Requirements for the hollow pivot on the free side of a robot's wrist, 200 a year:

- It sits on the wrist in a 37 H7 recess, 2 mm deep; the recess floor is the datum.
- Four M3 screws on a 31 mm circle, at 22.5° above and below the middle line on both sides, come from this side. They pass through the wrist and also draw it onto its gear.
- It carries a 6802 bearing (15 × 24 × 5) from 10 to 15 mm out, inner ring tight. Radial load about 200 N.
- It turns in a fixed 40 mm opening, which a fixed ring closes from 9 mm out; screw heads must stay below that ring.
- Two leads of 3 mm come out through the middle. It is slid over them when their connectors, 8 × 5 mm, are already on.
- A split rubber grommet grips the leads at the outer end. It fits an 11 mm hole, 6 mm long, and its barb is 12.6 mm across.

The bearing allows 15 mm outside and the grommet wants 11 mm inside, so the wall under the bearing is 2 mm. The connectors, 9.4 mm over their corners, still pass. I turn the stub from 7075-T6 bar, with pilot and bearing seat in one chucking.

Inside, the bore is 13 mm from the wrist up to 9 mm, then 11 mm for the last 6. That step is the edge behind which the grommet's barb snaps.

The flange is 37 mm across and 4 mm thick, so M3 heads end at 7 mm, 2 mm below the fixed ring. Above it a 17.5 mm neck runs up to the bearing and supports only its inner ring. At the neck's foot 200 N acts with 8.5 mm of lever: 1.7 N m / 366 mm³ ≈ 5 MPa. The bearing's seat is 0.01 mm oversize for a press fit.

CAD program (build123d, mm):

```python
"""Wrist stub."""

from collections import namedtuple
from math import acos, atan2, cos, degrees, hypot, radians, sin, tan
from build123d import *

LEAD_IN = 0.5
FIT, TIGHT = 0.02, 0.01  # a pilot's clearance, off the shaft; a bearing's journal over its bore (k5)
PITCH = {2.5: 0.45, 3: 0.5, 4: 0.7, 5: 0.8, 8: 1.25, 10: 1.5}
CLEAR = {2.5: 2.9, 3: 3.4, 4: 4.5, 5: 5.5, 8: 8.5}
Reducer = namedtuple("Reducer", "size ratio flange_d flange_h pcd screw count pilot_d pilot_h out_d out_h out_pcd out_screw out_angles shaft_d bore_d shaft_end")
SIX, EIGHT = tuple(range(30, 360, 60)), tuple(22.5 + 45 * k for k in range(8))
REDUCERS = {
    "J1": Reducer(20, 80, 90, 12, 82, 4, 8, 74, 15, 62, 18, 50, 4, EIGHT, 30, 21, -30),
    "J2": Reducer(20, 80, 70, 5, 64, 3, 12, 58, 35, 46, 38, 32, 5, EIGHT, 10, 0, -20),
    "J3": Reducer(17, 80, 62, 4.5, 56, 3, 10, 50, 17, 40, 20, 30, 4, EIGHT, 8, 0, -17),
    "J4": Reducer(14, 50, 70, 6, 64, 3, 8, 54, 17, 46, 20, 38, 3, SIX, 20, 14, 38),
    "J5": Reducer(11, 80, 51, 11, 46, 2.5, 6, 40, 5.5, 37, 9, 31, 3, (22.5, 157.5, 202.5, 337.5), 8, 0, -28.5),
    "J6": Reducer(11, 100, 51, 11, 46, 2.5, 6, 40, 5.5, 37, 8.2, 13, 3, (45, 135, 225, 315), 8, 0, -11),
}
R1, R2, R3, R4, R5, R6 = REDUCERS.values()
Bearing = namedtuple("Bearing", "name bore outside width ring washer_bore")
WRIST_BEARING = Bearing("6802", 15, 24, 5, 17.9, 19)
J5_SEAT = 22
J5_FACE = J5_SEAT - R5.out_h
STUB_FLANGE = 4
STUB_Y = 23
STUB_BORE = 13
Tube = namedtuple("Tube", "outside bore length flange_d flange_h")
GROMMET = Tube(11, 5.5, 8, 16, 1.5)
GROMMET_PANEL = 6


def polar(r, angle, centre=(0, 0)):
    return (centre[0] + r * cos(radians(angle)), centre[1] + r * sin(radians(angle)))


def tangents(circles, inset=0):
    """For each circle of a counter-clockwise chain: where the outline meets it, its middle, where it leaves, and the radius."""
    circles = [(x, y, r - inset) for x, y, r in circles]
    normals = [degrees(atan2(b[1] - a[1], b[0] - a[0]) - acos((a[2] - b[2]) / hypot(b[0] - a[0], b[1] - a[1]))) for a, b in zip(circles, circles[1:] + circles[:1])]
    arcs = []
    for (x, y, r), start, end in zip(circles, normals[-1:] + normals[:-1], normals):
        sweep = (end - start) % 360 if r >= 0 else -((start - end) % 360)
        arcs.append((polar(r, start, (x, y)), polar(r, start + sweep / 2, (x, y)), polar(r, end, (x, y)), r))
    return arcs


def wrap(circles, inset=0, on=Plane.XY):
    """The face inside a chain of circles joined by tangents, drawn in by inset."""
    if len(circles) == 1:
        return on * Face(Wire.make_circle(circles[0][2] - inset, Plane((*circles[0][:2], 0))))
    arcs, edges = tangents(circles, inset), []
    for (start, middle, end, r), following in zip(arcs, arcs[1:] + arcs[:1]):
        if abs(r) > 1e-6:
            edges.append(Edge.make_three_point_arc(start, middle, end))
        edges.append(Edge.make_line(end, following[0]))
    return on * Face(Wire(edges))


def lathe(profile):
    """A solid of revolution about z from (diameter, z) points."""
    with BuildPart() as part:
        with BuildSketch(Plane.XZ):
            Polygon(*[(d / 2, z) for d, z in profile], align=None)
        revolve(axis=Axis.Z)
    return part.part


def level(z):
    return Plane.XY.offset(z)


def disc(d, at=(0, 0)):
    return [(*at, d / 2)]


def output_holes(r):
    return [polar(r.out_pcd / 2, a) for a in r.out_angles]


Cut = namedtuple("Cut", "kind name on where d depth")
POINT, HSS_POINT = 0.5 / tan(radians(70)), 0.5 / tan(radians(59))  # height of a carbide and of a twist drill's point, for each mm of diameter


def drilled(name, on, points, d, depth):
    return Cut("drill", name, on, points, d, depth)


def pilot_hole(cut):
    """Diameter and full depth of the drill that a hole starts with."""
    if cut.kind == "tap":
        return round(cut.d - PITCH[cut.d], 2 if cut.d < 3 else 1), cut.depth + 1.5 * PITCH[cut.d] + 0.2
    return (round(cut.d - 0.2, 1), cut.depth + 0.6) if cut.kind == "ream" else (cut.d, cut.depth)


def machine(cuts):
    """Takes the features off the part that is being built."""
    for cut in cuts:
        if cut.kind in ("face", "pocket"):
            extrude(wrap(cut.where, on=cut.on), cut.depth, dir=cut.on.z_dir, mode=Mode.SUBTRACT)
            continue
        if cut.kind == "boss":  # a floor round a spigot of diameter d
            extrude(wrap(cut.where, on=cut.on) - wrap(disc(cut.d), on=cut.on), cut.depth, dir=cut.on.z_dir, mode=Mode.SUBTRACT)
            continue
        d, depth = pilot_hole(cut)
        if cut.kind == "bore":
            profile = [(cut.d + 2 * LEAD_IN, 0.6), (cut.d + 2 * LEAD_IN, 0), (cut.d, -LEAD_IN), (cut.d, -cut.depth), (0, -cut.depth)]
        elif cut.kind in ("seat", "sink"):
            profile = [(cut.d, 0.6), (cut.d, -cut.depth), (0, -cut.depth)]
        else:
            profile = [(cut.d, 0.6), (cut.d, -cut.depth)] + [(d, -cut.depth), (d, -depth)] * (d < cut.d) + [(0, -depth - d * (HSS_POINT if cut.kind in ("dimple", "gauge") else POINT))]
        hole = lathe([(0, 0.6), *profile])
        with Locations([cut.on.location * Pos(*p) for p in cut.where]):
            add(hole, mode=Mode.SUBTRACT)


def chamfered(d, z, way, outside=True):
    """The two points of a lead-in at the end z of diameter d; way is +1 at the upper end."""
    points = [(d, z - way * LEAD_IN), (d + (-2 if outside else 2) * LEAD_IN, z)]
    return points[::way]


def plain(d, z0, z1, outside=True):
    return chamfered(d, z0, -1, outside) + chamfered(d, z1, 1, outside)


Turned = namedtuple("Turned", "outside inside cuts")


def stub_shape():
    """Origin on the wrist, z outward."""
    b, shoulder = WRIST_BEARING, STUB_Y - J5_FACE
    lip = shoulder + b.width - GROMMET_PANEL
    inside = [*chamfered(STUB_BORE, 0, -1, False), (STUB_BORE, lip), (GROMMET.outside, lip), *chamfered(GROMMET.outside, shoulder + b.width, 1, False)]
    outside = [*plain(R5.out_d - FIT, 0, STUB_FLANGE), (b.ring - 0.4, STUB_FLANGE), (b.ring - 0.4, shoulder), (b.bore + TIGHT, shoulder), *chamfered(b.bore + TIGHT, shoulder + b.width, 1)]
    return Turned(outside, inside, [drilled("through screws", level(STUB_FLANGE), output_holes(R5), CLEAR[R5.out_screw], STUB_FLANGE + 0.5)])


shape = stub_shape()

with BuildPart() as part:
    add(lathe(shape.outside + shape.inside[::-1]))
    machine(shape.cuts)

result = part.part
```
